This cover closes the mower's battery bay against rain and carries the emergency stop. Sun and frost all year; 300 a year.

x from the middle, y rearward from the packs' centre, z from the top plate.
- Top plate: foam tape, 3 thick, to be squeezed to 2, along x ±217, y −259 to 197. Screws from below at x ±235, y −142 and 165.
- Packs, 78 × 200, lift out at x ±156; handles reach z 104. Each pack's front corner toward +x is cut off by 18 mm, so that it goes in only one way round.
- Lids over them: 4 mm hinge pins at x ±158, y −248, z 108; M8 catches at y 138; stay screws at y −130, z 98. Foam tape under each lid, 3 thick, is squeezed to 2; the lid's rear tab rests at y 119, z 89.
- Stop switch: 22 mm hole at x 0, y −198, z 129.5. Over it a 108 × 62 pad, hinged on a 3 mm pin at y −153, z 171.5. A slap brings 200 N.
- Fenders: two screws per side at y −198 and −100, z 54.
- The front cover ends at y −261.

One piece has to join a sealed rim, two hatches, hinges and a sunk switch. Every joint saved is a leak saved, so it is a single moulding. ASA stands sunlight without paint. The wall is 3 mm, outer edges are rounded to 5 mm, and the sides lean by 2 degrees for release.

The rim ends 2 mm above the plate, and feet round the screws touch it, so the tape is squeezed to 2 mm however hard the screws are driven. The screw bosses stand on webs outside the tape.

The roof lies at z 87. Its hatches leave 1.5 mm round each pack. A central tower rises to z 166 and holds the stop in a well, with 2 mm round the pad at its floor. A 14 mm gutter drains the well to one side.

Ribs stiffen the roof under the catches. Holes for fenders and hinge pins run sideways and are drilled afterwards, so the mould needs no slides for them.

CAD program (build123d, mm):

```python
"""Rear cover.

Here y runs from the front steering axes and z from the floor: the packs' centre lies at y 690, the top plate's upper face at z 328."""

import math
from collections import namedtuple
from functools import cache
from build123d import *

Bore = namedtuple("Bore", "at along d depth kind sink", defaults=("plain", 0))
UP = (0, 0, 1)
DOWN = (0, 0, -1)
REARWARD = (0, 1, 0)
FORWARD = (0, -1, 0)
SIDES = (1, -1)  # left, right
PITCH = {3: 0.5, 4: 0.7, 5: 0.8, 6: 1, 8: 1.25, 10: 1.5}


def both(half):
    """A whole outline from its left half, which starts and ends beside the middle."""
    return [*half, *((-p[0], *p[1:]) for p in reversed(half))]


def oblong(x, y, width, length, r=0):
    """Corners of a rectangle about (x, y)."""
    return [(x + a * width / 2, y + b * length / 2, r)[:3 if r else 2] for a, b in ((-1, -1), (1, -1), (1, 1), (-1, 1))]


WALL, EDGE = 3, 5  # mouldings: wall, and radius of their outer edges
BLEND = 1.5
DECK_Z = 328
SEAL_GAP = 2
COVER_Z = DECK_Z + SEAL_GAP
COVER_SCREW_X = 235
FRONT_COVER_SCREWS, REAR_COVER_SCREWS = ([(s * COVER_SCREW_X, y) for s in SIDES for y in pair] for pair in ((170, 400), (548, 855)))
Block = namedtuple("Block", "base plan top side front slopes", defaults=((), (), ()))
REAR_X, REAR_FRONT, REAR_BACK, ROOF_Z, TOWER_Z, LEAN = 216, 432, 886, 415, 494, 2
REAR_COVER = [
    Block(DECK_Z, both([(REAR_X, REAR_FRONT), (REAR_X, REAR_BACK)]), ROOF_Z, [(840, ROOF_Z + 4), (REAR_BACK, 380)]),
    Block(ROOF_Z, both([(88, 438), (106, 456), (106, 820)]), TOWER_Z, [(438, 480), (448, TOWER_Z), (660, TOWER_Z + 0.01), (822, 440)], both([(104, 468), (82, TOWER_Z)]),
          [((s * 78, 440, 478), (s * 105, 462, 440), (s * 82, 474, TOWER_Z)) for s in SIDES])]
PAD_Y = 492
PAD_SIZE = (108, 62)
PAD_TOP = 503
PAD_WALL = 2.5
PAD_GAP = 2
PAD_HINGE = (537, 499.5)
PAD_LUG = 48
PAD_PIN = (3, 60)
STOP_RISE = 39
STOP_TOP = PAD_TOP - PAD_WALL - 4
GUTTER_W = 14
WELL_Z, PAD_LUG_TOP = STOP_TOP - STOP_RISE, PAD_HINGE[1] + 6
PACK_X = 156
PACK_Y = 690
PACK_SIZE = (78, 200, 305)
PACK_KEY = 18
LID_X = 158
LID_BACK = 802
LID_HINGE = (442, 436)
LUG_W = 32
LUG_TOP = 441
CATCH_Y = 828
STAY_Y = 560
STAY_Z = (ROOF_Z + 11, 447)
FENDER_SCREWS = [(492, 382), (590, 382)]


def facing(at, along):
    """The place of a screw or tool that enters at this point, its -z along the way."""
    return Plane(at, z_dir=-Vector(along)).location


def outline(points, plane=Plane.XY):
    """A polygon; a third number rounds that corner."""
    face = Face(Wire.make_polygon([p[:2] for p in points]))
    for r in dict.fromkeys(p[2] for p in points if len(p) > 2):
        corners = face.vertices()
        face = face.fillet_2d(r, [min(corners, key=lambda v: math.dist((v.X, v.Y), p[:2])) for p in points if p[2:] == (r,)])
    return plane * (face if face.normal_at().Z > 0 else -face)


def broken(profile):
    """A turned profile with its chamfers worked out: a third number breaks that corner."""
    points = []
    for before, here, after in zip([profile[-1], *profile], profile, [*profile[1:], profile[0]]):
        if len(here) == 2:
            points.append(here)
            continue
        for other in (before, after):
            step = here[2] / math.dist(here[:2], other[:2])
            points.append((here[0] + (other[0] - here[0]) * step, here[1] + (other[1] - here[1]) * step))
    return points


def turned(profile, holes=()):
    """A piece revolved about z from (radius, z) points, then drilled."""
    with BuildPart() as piece:
        revolve(outline(broken(profile), Plane.XZ), Axis.Z)
        drill(holes)
    return piece.part


def cone(r0, r1, z0, z1):
    return turned([(0, z0), (r0, z0), (r1, z1), (0, z1)])


def pilot(hole):
    """Diameter and full-width depth of the drill that makes a hole."""
    if hole.kind == "tap":
        return round(hole.d - PITCH[hole.d] + 0.01, 1), hole.depth + 2.5 * PITCH[hole.d]
    return (round(hole.d - (0.2 if hole.d < 13 else 0.5), 1), hole.depth + 0.5) if hole.kind == "ream" else (hole.d, hole.depth)


def drill(holes):
    """Cuts these holes in the piece that is being built, each with its drill's point."""
    for kind in dict.fromkeys(h[2:] for h in holes):
        hole = Bore(None, None, *kind)
        (core, deep), r, mouth = pilot(hole), hole.d / 2, max(hole.sink, hole.d) / 2
        shape = [(0, 1), (mouth, 1), (mouth, 0), (r, r - mouth), (r, -hole.depth), (core / 2, -hole.depth), (core / 2, -deep), (0, -deep - 0.3 * core)]
        tool = turned(list(dict.fromkeys(shape)))
        with Locations(*(facing(h.at, h.along) for h in holes if h[2:] == kind)):
            add(tool, mode=Mode.SUBTRACT)


def pack_plan(x, play=0):
    """Corners of a battery pack's outline, with so much room round it."""
    (x0, y0, r), (x1, *_), *rear = oblong(x, 0, PACK_SIZE[0] + 2 * play, PACK_SIZE[1] + 2 * play, 5 + play)
    key = PACK_KEY + 0.6 * play
    return [(x0, y0, r), (x1 - key, y0, r), (x1, y0 + key, r), *rear]


def block(shape, wall=0, edge=EDGE, lean=LEAN):
    """A faceted body with rounded edges that runs on below its base; with wall, the room inside it."""
    middle = Vector(*(sum(p[k] for p in shape.plan) / len(shape.plan) for k in (0, 1)), shape.base)
    faces = [Plane((0, 0, shape.top)), Plane((0, 0, shape.base - 4 * edge), z_dir=DOWN)]
    for a, b in zip(shape.plan, [*shape.plan[1:], shape.plan[0]]):
        tilt = math.radians(a[2] if len(a) > 2 else lean)
        faces.append(Plane((*a[:2], shape.base), z_dir=Vector(b[1] - a[1], a[0] - b[0]).normalized() * math.cos(tilt) + Vector(UP) * math.sin(tilt)))
    slopes = [*(((0, *a), (0, *b), (1, *a)) for a, b in zip(shape.side, shape.side[1:])),
              *(((a[0], 0, a[1]), (b[0], 0, b[1]), (a[0], 1, a[1])) for a, b in zip(shape.front, shape.front[1:])), *shape.slopes]
    for a, b, c in ([Vector(p) for p in points] for points in slopes):
        normal = (b - a).cross(c - a).normalized()
        if abs(normal.Z) < 0.9999 or abs(a.Z - shape.top) > 0.1:
            faces.append(Plane(a, z_dir=normal if normal.Z > 0 else -normal))
    core = Solid.make_box(2000, 2000, 2000, Plane(middle - Vector(1000, 1000, 1000)))
    for face in faces:
        core = core.split(face.offset(-edge), Keep.BOTTOM)
    return core.offset_3d(None, edge - wall, kind=Kind.ARC)


def blended(shape, radius=BLEND, room=False, where=lambda middle: True):
    """A moulding with its sharp inside corners rounded. room: the shape is its hollow, whose outside edges make these corners."""
    beside, corners = {}, []
    for face in shape.faces():
        for edge in face.edges():
            beside.setdefault(edge, []).append((face, edge))
    for (face, edge), (other, _) in (pair for pair in beside.values() if len(pair) == 2):
        middle = edge.position_at(0.5)
        first, second = face.normal_at(middle), other.normal_at(middle)
        if where(middle) and first.get_angle(second) > 20 and (first.cross(second).dot(edge.tangent_at(0.5)) > 0) == room:
            corners.append(edge)
    return shape.fillet(radius, corners)


def above(z):
    """Cuts off what lies under this height."""
    split(bisect_by=Plane.XY.offset(z), keep=Keep.TOP)


def pilot_holes(places, base, depth, d=3.4):
    """Cores the holes of thread-forming screws, up from the parting."""
    with Locations(*places):
        add(cone(d / 2 + depth / 200, d / 2 - depth / 200, base, base + depth), mode=Mode.SUBTRACT)


def fused(shapes, wall=0):
    with BuildPart() as body:
        for shape in shapes:
            add(block(shape, wall))
    return body.part


def cover_feet(places, r=4.5):
    """Feet under the screws, which stop the squeeze of the seal."""
    with Locations(*places):
        add(cone(r - 0.1, r, DECK_Z, COVER_Z))


def rear_cover_body(wall):
    with BuildPart() as body:
        add(fused(REAR_COVER, wall))
        with BuildSketch(Plane.XY.offset(WELL_Z - wall)):  # well of the stop pad
            with Locations((0, PAD_Y)):
                RectangleRounded(PAD_SIZE[0] + 2 * (PAD_GAP + wall), PAD_SIZE[1] + 2 * (PAD_GAP + wall), 6 + wall)
        extrude(amount=45, taper=-1, mode=Mode.SUBTRACT)
        extrude(outline(oblong(PAD_SIZE[0] / 2 + 20, PAD_Y, 70, GUTTER_W + 2 * wall), Plane.XY.offset(WELL_Z - wall)), 45, taper=-1, mode=Mode.SUBTRACT)
    with BuildPart() as hinged:
        add(blended(body.part, room=True, where=lambda p: p.Z > TOWER_Z - 2 * WALL) if wall else blended(body.part))
        for s in SIDES:  # hinge lugs of the lids
            add(block(Block(ROOF_Z, oblong(s * LID_X, LID_HINGE[0], LUG_W, 13), LUG_TOP), wall))
        add(block(Block(TOWER_Z, oblong(0, PAD_HINGE[0], PAD_LUG, 13), PAD_LUG_TOP), wall, edge=4))  # hinge lug of the pad
    return hinged.part


@cache
def rear_cover_skin():
    with BuildPart() as skin:
        add(rear_cover_body(0))
        for x, y in REAR_COVER_SCREWS:  # bosses on webs outside the seal
            add(block(Block(DECK_Z, oblong(x - math.copysign(10, x), y, 22, 4.5), DECK_Z + 12), edge=1))
        with Locations(*REAR_COVER_SCREWS):
            add(cone(5, 4.75, COVER_Z, DECK_Z + 13))
        with Locations(*((s * LID_X, STAY_Y) for s in SIDES)):  # bosses of the stays
            add(cone(4.7, 4.5, ROOF_Z - 1, STAY_Z[0]))
            add(cone(1.65, 1.75, STAY_Z[0] - 10.5, STAY_Z[0]), mode=Mode.SUBTRACT)
        for s in SIDES:  # the lids' tabs rest on these ribs
            extrude(outline(oblong(s * LID_X, LID_BACK + 7, 24, 2.4), Plane.XY.offset(ROOF_Z)), SEAL_GAP, taper=2)
        above(COVER_Z)
    return skin.part


FENDER_SEAT = Plane((REAR_X, 0, DECK_Z), REARWARD, (math.cos(math.radians(LEAN)), 0, math.sin(math.radians(LEAN)))).location * Pos(0, -DECK_Z)
FENDER_SEATS = [FENDER_SEAT, Plane((-REAR_X, 0, DECK_Z), FORWARD, (-math.cos(math.radians(LEAN)), 0, math.sin(math.radians(LEAN)))).location * Pos(0, -DECK_Z)]
REAR_COVER_HOLES = [*(Bore(tuple((seat * Pos(s * y, z)).position), tuple(-Plane(seat).z_dir), 5, WALL + 1) for s, seat in zip(SIDES, FENDER_SEATS) for y, z in FENDER_SCREWS),
                    *(Bore((s * (LID_X + LUG_W / 2), *LID_HINGE), (-s, 0, 0), 4, LUG_W + 1) for s in SIDES),
                    *(Bore((s * PAD_LUG / 2, *PAD_HINGE), (-s, 0, 0), PAD_PIN[0], PAD_LUG / 2 + 0.5) for s in SIDES)]
drilled = True

with BuildPart() as room:
    add(rear_cover_body(WALL))
    for x in (s * LID_X + t * 15 for s in SIDES for t in SIDES):  # ribs under the catches
        extrude(outline(oblong(x, CATCH_Y + 12, 2, 92), Plane.XY.offset(ROOF_Z - 16)), 16, taper=-0.7, mode=Mode.SUBTRACT)
with BuildPart() as cover:
    add(rear_cover_skin())
    cover_feet(REAR_COVER_SCREWS)
    pilot_holes(REAR_COVER_SCREWS, DECK_Z, 10)
    add(room.part, mode=Mode.SUBTRACT)
    with Locations(*((s * LID_X, CATCH_Y, ROOF_Z) for s in SIDES)):
        Hole(4.2, WALL + 1)
    for s in SIDES:
        extrude(outline(pack_plan(s * PACK_X, 1.5), Plane((0, PACK_Y, ROOF_Z))), -WALL, mode=Mode.SUBTRACT)
    with Locations((0, PAD_Y, WELL_Z)):
        Hole(11.2, WALL + 1)
    drill(REAR_COVER_HOLES if drilled else [])

result = cover.part
```
